On the nose of a racing quadcopter, this deck carries the cradle of a 120 g action camera, which presses with 5.5 N in a climb. All positions are from the frame's centre, x forward, in mm. M3 pillars support it at (40.5, ±19.3) and (78.7, ±10.5). Two upright cheeks, 2 mm thick and 20 mm apart inside, hang in it by hooks 9.6 mm long that drop through and then slide 3.8 mm forward, to bear underneath at x = 39 and 63. A bracket bolts down with M3 at (28.7, ±4.3). Upright 1.5 mm plates stand in it with tabs: one 8 mm wide at (63.7, 0), two 5.6 mm wide at (72, ±5). Propeller blades pass at least 4.5 mm below. Low cost matters at 2,000 a year.

Nearly everything this deck does is a hole in the right place, so I rout it from 1.5 mm phenolic sheet. Between the pillar rows, 38 mm apart, 5.5 N gives at most 52 N·mm. The narrowest section, beside the window and the hook slots, keeps about 17 mm of width and sees some 8 MPa.

Each hook slot is 11.8 mm long, enough for the 9.6 mm hook to drop in behind its seat and slide forward. It is 2.1 mm wide, 0.1 mm more than the cheek, so the cheek stands upright without rattling. Its corners are R0.55, which calls for a 1 mm cutter. The tab slots have round ends and are 1.6 mm wide for the 1.5 mm plates.

Ears of 3.8 mm radius surround the rear pillars' screws. A 25 x 12 mm window saves mass between the cheeks. The blades run lower, so the edge may overhang their path slightly.

CAD program (CadQuery, mm):

```python
"""Nose deck. The cheeks' hooks drop through the four long slots, which the cheeks then cover."""

from math import sqrt
import cadquery as cq

ROOF_T = 1.5
CHEEK_T = 2
WEB_T = 1.5
M3_CLEAR = 3.2
FIT = 0.1
MID_X = 40.5
NOSE_X = 78.7
MID_Y = 19.3
NOSE_Y = 10.5
FRONT_POSTS = [(MID_X, -MID_Y), (MID_X, MID_Y)]
NOSE_POSTS = [(NOSE_X, -NOSE_Y), (NOSE_X, NOSE_Y)]
EAR_R = 3.8
EAR_TIP = MID_Y + EAR_R * sqrt(2)  # where an ear's two 45 degree flanks meet
DECK_REAR, DECK_FRONT, DECK_HALF_W, NOTCH_X, NOTCH_Y = 23, 83.2, 18.7, 74.7, 6.6
DECK_HALF = [(NOTCH_X, NOTCH_Y, 2), (DECK_FRONT, NOTCH_Y, 2.5), (DECK_FRONT, 14.2, 4.3), (66, 15.9, 150),
             (MID_X + EAR_TIP - 16.8, 16.8, 5), (MID_X, EAR_TIP, EAR_R), (MID_X - EAR_TIP + DECK_HALF_W, DECK_HALF_W, 3),
             (DECK_REAR, DECK_HALF_W, 4)]
DECK_WINDOW_X, DECK_WINDOW_L, DECK_WINDOW_W, DECK_WINDOW_CORNER = 45, 25, 12, 4
CRADLE_W = 20
LIP_POST = (63.7, 8.3)
ANCHOR_AT = (28.7, 7)
HOOK_XS, HOOK_SLOT_L = (39, 63), 11.8  # where each cheek's hooks bear under the deck, at the front of their slots
HOOK_R = 0.55
FOOT_BOLT_Y = 4.3
FOOT_BOLTS = [(ANCHOR_AT[0], -FOOT_BOLT_Y), (ANCHOR_AT[0], FOOT_BOLT_Y)]
WEB_TAB_W = 8
CAMERA_PLATE_X = 72
HEAD_TAB_Y = 5
TAB_W = 5.6


def outline(corners):
    """A flat shape from its corners (x, y, radius)."""
    points = [corner[:2] for corner in corners]
    shape = cq.Sketch().polygon(points + points[:1])
    for x, y, radius in corners:
        if radius:
            shape = shape.reset().vertices(cq.selectors.NearestToPointSelector((x, y, 0))).fillet(radius)
    return shape.reset()


def both_sides(half):
    """Corners of the +y half, and their mirror images."""
    return half + [(x, -y, radius) for x, y, radius in reversed(half) if y]


def mortises(points, tab_w):
    """The round-ended slots, along y, for tabs of the thin upright plates."""
    width = WEB_T + FIT
    return cq.Workplane("XY").pushPoints(points).slot2D(tab_w - 5 * FIT + width, width, 90).extrude(ROOF_T)


def rounded_windows(points, length, width, radius):
    """Rectangular windows with rounded corners."""
    return cq.Workplane("XY").pushPoints(points).rect(length, width).extrude(ROOF_T).edges("|Z").fillet(radius)


hook_slots = [(x - HOOK_SLOT_L / 2, side * (CRADLE_W + CHEEK_T) / 2) for side in (-1, 1) for x in HOOK_XS]

deck = (
    cq.Workplane("XY")
    .placeSketch(outline(both_sides(DECK_HALF)))
    .extrude(ROOF_T)
    .cut(rounded_windows([(DECK_WINDOW_X, 0)], DECK_WINDOW_L, DECK_WINDOW_W, DECK_WINDOW_CORNER))
    .cut(mortises([(LIP_POST[0], 0)], WEB_TAB_W))
    .cut(mortises([(CAMERA_PLATE_X, side * HEAD_TAB_Y) for side in (-1, 1)], TAB_W))
    .cut(rounded_windows(hook_slots, HOOK_SLOT_L, CHEEK_T + FIT, HOOK_R))
    .faces(">Z").workplane(origin=(0, 0, 0))
    .pushPoints(FRONT_POSTS + NOSE_POSTS + FOOT_BOLTS)
    .hole(M3_CLEAR)
)

result = deck
```
